This part hangs a granule feeder from a drone's plastic hopper and carries the spreading disc's motor. Datum: aircraft centre at ground level, y forward, z up.

- Hopper neck: 144 mm wide, y −58 to 118, corners cut by 24 mm, tapering 1° from z 258 down to its end at z 213. Its size varies by 1%. M5 bolts pass its flat sides at y −10 and 70, z 230.
- The feeder's flange meets it at z 210, with M4 screws at x ±85 (y 105, 10, −85) and ±36 (y −219). The ±36 pair also holds the motors' driver, 0.22 kg, whose 4 mm thick foot lies on top of this part at x ±44, behind y −214.
- An inner roof hangs from M4 screws at (±48, −70).
- Motor: face at z 268 over (0, −145), 22 mm spigot, M4 screws at ±14 both ways, 5 N·m peak.
- The feeder's chute, 130 mm wide, opens below the motor.
- The load is 350 N downward in a hard landing.
- 3,000 a year.

The neck's 1% is the awkward part: on 176 mm it is nearly 2 mm. So the collar round the neck is 35 mm high and has 1.2 mm of play all round. Four raised lands at the bolts take up that play, and the M5 bolts draw the neck's flat walls onto them. The neck's end stands on the base plate, whose opening is slightly smaller than the neck.

The motor's face is 58 mm above the flange. A dome with 3 mm walls, 136 mm across at its foot, carries it there. The dome also closes the chute, so granules cannot escape round the motor, and its round shell resists the 5 N·m twist.

Plate, collar and dome are one moulding in glass-filled nylon, which fertiliser does not corrode. All three rise from the plate with draft and leave the tool upward. Only the neck's bolt holes lie sideways, and they are drilled after.

CAD program (CadQuery, mm):

```python
"""Spreader top."""

import math
import cadquery as cq

SIDES = (1, -1)
CLEAR = {4: 4.5, 5: 5.5}
WALL = 3
NECK_X, NECK_Y, NECK_CUT, NECK_R = 72, (-58, 118), 24, 26
NECK_PLAY = 1.2
FLANGE_Z, FLANGE_HALF, FLANGE_Y, COLLAR_TOP, DOME_TOP = 210, 92, (-228, 132), 248, 268
FLANGE_SCREWS = [(s * 85, y) for s in SIDES for y in (105, 10, -85)]
DRIVER_SCREWS = [(s * 36, -219) for s in SIDES]
NECK_BOLTS_Y, NECK_BOLT_Z = (-10, 70), 230
SHROUD_SCREWS = [(s * 48, -70) for s in SIDES]
DISC_Y = -145
DISC_MOTOR_SCREW = 14


def both_sides(half):
    return [*half, *[(-x, y) for x, y in half[::-1]]]


def neck_plan(by):
    """The neck's rounded octagon with every side moved inward."""
    rear, front = NECK_Y
    slip = by * math.tan(math.pi / 8)
    points = both_sides([
        (NECK_X - NECK_CUT - slip, rear + by),
        (NECK_X - by, rear + NECK_CUT + slip),
        (NECK_X - by, front - NECK_CUT - slip),
        (NECK_X - NECK_CUT - slip, front - by),
    ])
    return cq.Sketch().polygon([*points, points[0]]).vertices().fillet(NECK_R - by)


def neck_stack(low, high):
    """The neck's plan lofted from the flange to the top of the collar."""
    rise = COLLAR_TOP - FLANGE_Z - WALL
    return (
        cq.Workplane("XY", origin=(0, 0, FLANGE_Z + WALL))
        .placeSketch(neck_plan(low), neck_plan(high).moved(cq.Location((0, 0, rise))))
        .loft(ruled=True)
    )


def spun(profile):
    """A profile of (radius, height) revolved about the disc's axis."""
    return (
        cq.Workplane("XZ", origin=(0, DISC_Y, 0))
        .polyline(profile).close()
        .revolve(360, (0, 0), (0, 1))
    )


flange = (
    cq.Workplane("XY", origin=(0, 0, FLANGE_Z))
    .polyline(both_sides([(50, FLANGE_Y[0]), (FLANGE_HALF, -175), (FLANGE_HALF, FLANGE_Y[1])])).close()
    .extrude(WALL)
    .edges("|Z").edges("<<Y[1]").fillet(40)
    .edges("|Z").edges("<Y").fillet(20)
    .edges("|Z").edges(">Y").fillet(16)
)

dome = (
    spun([(0, FLANGE_Z), (68, FLANGE_Z), (66, DOME_TOP - 12), (48, DOME_TOP), (0, DOME_TOP)])
    .edges("%CIRCLE").edges("not <Z").fillet(6)
)
dome_inside = spun([(0, FLANGE_Z), (65, FLANGE_Z), (63, DOME_TOP - 14), (47, DOME_TOP - WALL), (0, DOME_TOP - WALL)])

top = (
    flange
    .union(neck_stack(-2.7 - NECK_PLAY, -2.3 - NECK_PLAY))
    .union(dome)
    .cut(dome_inside)
    .cut(neck_stack(0.8 - NECK_PLAY, 0.2 - NECK_PLAY))
)

for s in SIDES:  # the bolts draw the neck's flat walls onto these lands
    for y in NECK_BOLTS_Y:
        land = [(NECK_X - 0.75, FLANGE_Z + WALL), (NECK_X - 0.3, NECK_BOLT_Z + 8), (NECK_X + 2, COLLAR_TOP - 1), (NECK_X + 2, FLANGE_Z + WALL)]
        top = top.union(
            cq.Workplane("XZ", origin=(0, y, 0))
            .polyline([(s * x, z) for x, z in land]).close()
            .extrude(6, both=True)
        )

neck_opening = cq.Workplane("XY", origin=(0, 0, FLANGE_Z)).placeSketch(neck_plan(4)).extrude(WALL)

flange_holes = (
    cq.Workplane("XY", origin=(0, 0, FLANGE_Z))
    .pushPoints(FLANGE_SCREWS + DRIVER_SCREWS + SHROUD_SCREWS)
    .circle(CLEAR[4] / 2)
    .extrude(WALL)
)

disc_motor_holes = (
    cq.Workplane("XY", origin=(0, DISC_Y, DOME_TOP))
    .circle(22.2 / 2)
    .rarray(2 * DISC_MOTOR_SCREW, 2 * DISC_MOTOR_SCREW, 2, 2)
    .circle(CLEAR[4] / 2)
    .extrude(-WALL)
)

neck_holes = (
    cq.Workplane("YZ")
    .pushPoints([(y, NECK_BOLT_Z) for y in NECK_BOLTS_Y])
    .circle(CLEAR[5] / 2)
    .extrude(NECK_X + 6, both=True)
)

result = top.cut(neck_opening).cut(flange_holes).cut(disc_motor_holes).cut(neck_holes)
```
